Design the sheet for the core of an outrunner motor. The stacked core is 29.4 mm long and slides, with adhesive, over a seat of 47.92 mm diameter. A 3 mm pin, centred on radius 24 mm, keys it against 6.7 N m. Outside it turn 28 magnets with their inner faces at radius 40.98 mm, at up to 7,000 rpm, so the iron sees 1,633 Hz. The core carries 24 coils, evenly spaced, each of 18 turns of 0.9 mm wire in two layers, over 0.2 mm of insulation. The wire is laid in from outside, and cooling air must pass between finished coils. Sheets are bonded to each other, at a pitch 0.01 mm over the sheet's thickness. 200 motors a year.

At 1,633 Hz eddy currents rule, and their loss grows with the square of thickness: 0.35 mm sheet would lose three times as much as the 0.2 mm NO20 that I choose. The stack then takes 140 sheets, 28,000 a year, which pays for a progressive die in electrical steel.

The outside is 81 mm, leaving 0.48 mm of air to the magnets. Bore and outside are cut at one station, so they stay concentric. The 24 teeth are 2.1 mm wide. They saturate at about 0.12 mWb each, but leave an air channel between coils. Their tips spread to catch the magnets' flux and leave mouths of 2.2 mm, or 1.8 mm once insulated, which pass the wire. The slot roots are round, so the insulation coats them evenly. The 3.05 mm pin notch lies under a tooth, where the ring of iron is deepest.

CAD program (build123d, mm):

```python
"""Stator lamination."""

import math
from build123d import *

STATOR_D, STATOR_BORE = 81, 48
TEETH = 24
TOOTH_W = 2.1
SLOT_ROOT_R, SLOT_TOP_R, SLOT_CORNER, SLOT_MOUTH = 27.2, 39.5, 1.2, 2.2
LAMINATION_T = 0.2
PIN_GROOVE_D = 3.05
PIN_TOOTH = 12
TOOTH_PITCH = 360 / TEETH
HALF_SLOT = math.radians(TOOTH_PITCH / 2)
SLOT_CENTRE = (SLOT_ROOT_R - TOOTH_W / 2) / (1 - math.sin(HALF_SLOT))  # of the round root
SLOT_R = SLOT_CENTRE - SLOT_ROOT_R


def polar(r, degrees):
    return Vector(r, 0).rotate(Axis.Z, degrees)


def window_sketch(gap, r, corner):
    """The part of a slot inside the radius r, with its outer corners rounded."""
    with BuildSketch(mode=Mode.PRIVATE) as window:
        add(gap)
        Circle(r, mode=Mode.INTERSECT)
        fillet([v for v in window.vertices() if abs(math.hypot(v.X, v.Y) - r) < 1e-3 and abs(v.Y) > 1], corner)
    return window.sketch


def slot_sketch(r):
    """A slot along +x with the root radius r, open at the rim."""
    blend = Vector(SLOT_CENTRE - r * math.sin(HALF_SLOT), r * math.cos(HALF_SLOT))
    end = blend + polar(STATOR_D / 2 - blend.X, TOOTH_PITCH / 2)
    with BuildSketch(mode=Mode.PRIVATE) as slot:
        with BuildLine():
            ThreePointArc(blend, (SLOT_CENTRE - r, 0), (blend.X, -blend.Y))
            Polyline((blend.X, -blend.Y), (end.X, -end.Y), end, blend)
        make_face()
    return slot.sketch


def star_sketch(bore, notch, coat=0):
    """The stator's outline, with a tooth along +x and a notch for the pin; a coat narrows the slots."""
    slot = window_sketch(slot_sketch(SLOT_R - coat), SLOT_TOP_R - coat, SLOT_CORNER - coat)
    with BuildSketch(mode=Mode.PRIVATE) as star:
        Circle(STATOR_D / 2)
        Circle(bore / 2, mode=Mode.SUBTRACT)
        with PolarLocations(0, TEETH, TOOTH_PITCH / 2):
            add(slot, mode=Mode.SUBTRACT)
        with PolarLocations(STATOR_D / 2, TEETH, TOOTH_PITCH / 2):
            Rectangle(2 * SLOT_MOUTH, SLOT_MOUTH - 2 * coat, mode=Mode.SUBTRACT)
        with Locations(polar(STATOR_BORE / 2, PIN_TOOTH * TOOTH_PITCH)):
            Circle(notch / 2, mode=Mode.SUBTRACT)
    return star.sketch


with BuildPart() as lamination:
    extrude(star_sketch(STATOR_BORE, PIN_GROOVE_D), amount=LAMINATION_T)

result = lamination.part
```
